This 46-tooth wheel takes power from a 12-tooth pinion (module 0.3, shift +0.85, centres 8.7 mm) and passes it to a nine-tooth pinion (module 0.3, shift +0.5) on its own axis, but a fixed post stands in between. Heights count from the top of the motor's pinion below: the driving teeth end at 1.5 mm; the post is Ø6.4 up to 3.9 mm, and a bush in it ends at 4.05 mm; the driven pinion's toothed stub, Ø3.1, reaches from 4.1 to 6.9 mm and has its shoulder there. On the neighbouring axis, 8.7 mm away, a Ø4 collar starts at 1.55 mm, a Ø6.45 gear at 1.7 mm and a Ø15 wheel at 7.4 mm. Torque is 0.34 N·m at stall, speed 1,018 rpm, in grease, with 3,000 needed a year.

A flat wheel can't reach the pinion, so this one is a cup turned over the post. The hollow is Ø6.8 × 4 mm, 0.2 mm clear all round, inside a hub of Ø8.4 with 0.8 mm walls. The hub stays 1.3 mm from the Ø6.45 gear beside it. Only the toothed rim is wide, and its 1.2 mm face ends 0.25 mm below the collar.

Above the cup's 1 mm roof a neck of Ø6 brings the height to 6.8 mm. That gives the pinion's stub 2.8 mm of toothed hole, 0.02 mm tight over the tips: the teeth drive and the press centres. The neck's end is ground, because it seats on the pinion's shoulder and sets the wheel true.

A shift of −0.85 matches the driving pinion. The tips stand 0.015 mm higher than standard, for more overlap with its shortened teeth. The material is 16MnCr5, turned, broached, hobbed and case-hardened.

CAD program (CadQuery, mm):

```python
"""Second wheel. Cup-shaped wheel that runs round the post; z = 0 is the cup's mouth, 0.1 mm above the top of the motor's pinion."""

import math
import cadquery as cq


class Gear:
    def __init__(
        self,
        module,
        teeth,
        shift,
        backlash=0.0,
        topping=0.0,  # the tips are cut back by this share of the module, to keep their land; negative, they stand higher for more overlap
        pressure_angle=20,
    ):
        self.module = module
        self.teeth = teeth
        self.shift = shift
        self.backlash = backlash
        self.topping = topping
        self.pressure_angle = pressure_angle

    @property
    def pitch_d(self):
        return self.module * self.teeth

    @property
    def tip_d(self):
        return self.module * (self.teeth + 2 + 2 * self.shift - 2 * self.topping)

    @property
    def root_d(self):
        return self.module * (self.teeth - 2.5 + 2 * self.shift)


LEAD_IN = 0.3
SECOND_WHEEL = Gear(0.3, 46, -0.85, 0.02, topping=-0.05)
SECOND_PINION = Gear(0.3, 9, 0.5, topping=0.05)
SECOND_FACE = 1.2
SECOND_BORE, SECOND_STUB_D = 2.55, 3.1
STUB_PRESS, STUB_LEAD_IN = 0.02, 0.15
HUB_D, HUB_H, CUP_D, CUP_DEPTH, CUP_T, NECK_D = 8.4, 6.8, 6.8, 4, 1, 6


def polar(radius, angle):
    return radius * math.cos(angle), radius * math.sin(angle)


def half_tooth(gear, radius):
    """Half the angle that an involute tooth fills at this radius."""
    alpha = math.radians(gear.pressure_angle)
    roll = math.acos(min(1, gear.pitch_d / 2 * math.cos(alpha) / radius))
    at_pitch = (math.pi / 2 + 2 * gear.shift * math.tan(alpha)) / gear.teeth - gear.backlash / gear.pitch_d
    return at_pitch + (math.tan(alpha) - alpha) - (math.tan(roll) - roll)


def tooth_gaps(gear, face):
    """The gaps between the teeth, over the face width; a tooth stands on +X."""
    root, tip = gear.root_d / 2, gear.tip_d / 2 + 0.02
    start = gear.pitch_d / 2 * math.cos(math.radians(gear.pressure_angle))
    flank = [polar(r, math.pi / gear.teeth - half_tooth(gear, r)) for r in (start, (2 * start + tip) / 3, tip)]
    mirrored = [(x, -y) for x, y in flank]
    gap = (
        cq.Workplane("XY")
        .moveTo(*flank[0])
        .threePointArc(flank[1], flank[2])
        .lineTo(tip + gear.module, 0)
        .lineTo(*mirrored[2])
        .threePointArc(mirrored[1], mirrored[0])
        .threePointArc((root, 0), flank[0])  # round root
        .close()
        .extrude(face)
        .val()
    )
    return (
        cq.Workplane("XY")
        .polarArray(0, 180 / gear.teeth, 360, gear.teeth)
        .eachpoint(lambda loc: gap.moved(loc))
    )


def toothed_hole(pinion, bore, stub_d):
    """Corners of the broach that opens a wheel's bore to take the pinion's stub: tight on the lands, line to line on the flanks."""
    inner, outer = bore / 2 - 0.02, (stub_d - STUB_PRESS) / 2
    flank = [(r, half_tooth(pinion, r)) for r in (inner, (inner + outer) / 2, outer)]
    tooth = [(r, -angle) for r, angle in flank] + [(outer, 0)] + flank[::-1]
    return [polar(r, 2 * math.pi * k / pinion.teeth + angle) for k in range(pinion.teeth) for r, angle in tooth]


hub = cq.Workplane("XY").circle(HUB_D / 2).extrude(CUP_DEPTH + CUP_T).faces(">Z").edges().chamfer(LEAD_IN)
neck = cq.Workplane("XY").circle(NECK_D / 2).extrude(HUB_H).faces(">Z").edges().chamfer(LEAD_IN)
cup = cq.Workplane("XY").circle(CUP_D / 2).extrude(CUP_DEPTH)
broach = cq.Workplane("XY").polyline(toothed_hole(SECOND_PINION, SECOND_BORE, SECOND_STUB_D)).close().extrude(HUB_H)

wheel = (
    cq.Workplane("XY")
    .circle(SECOND_WHEEL.tip_d / 2)
    .extrude(SECOND_FACE)
    .union(hub)
    .union(neck)
    .cut(cup)
    .faces("<Z")
    .edges(cq.selectors.RadiusNthSelector(0))
    .chamfer(LEAD_IN)
    .faces(">Z")
    .workplane(origin=(0, 0, 0))
    .hole(SECOND_BORE)
    .faces(">Z")
    .edges(cq.selectors.RadiusNthSelector(0))
    .chamfer(STUB_LEAD_IN)
    .cut(broach)
    .cut(tooth_gaps(SECOND_WHEEL, SECOND_FACE))
)

result = wheel
```
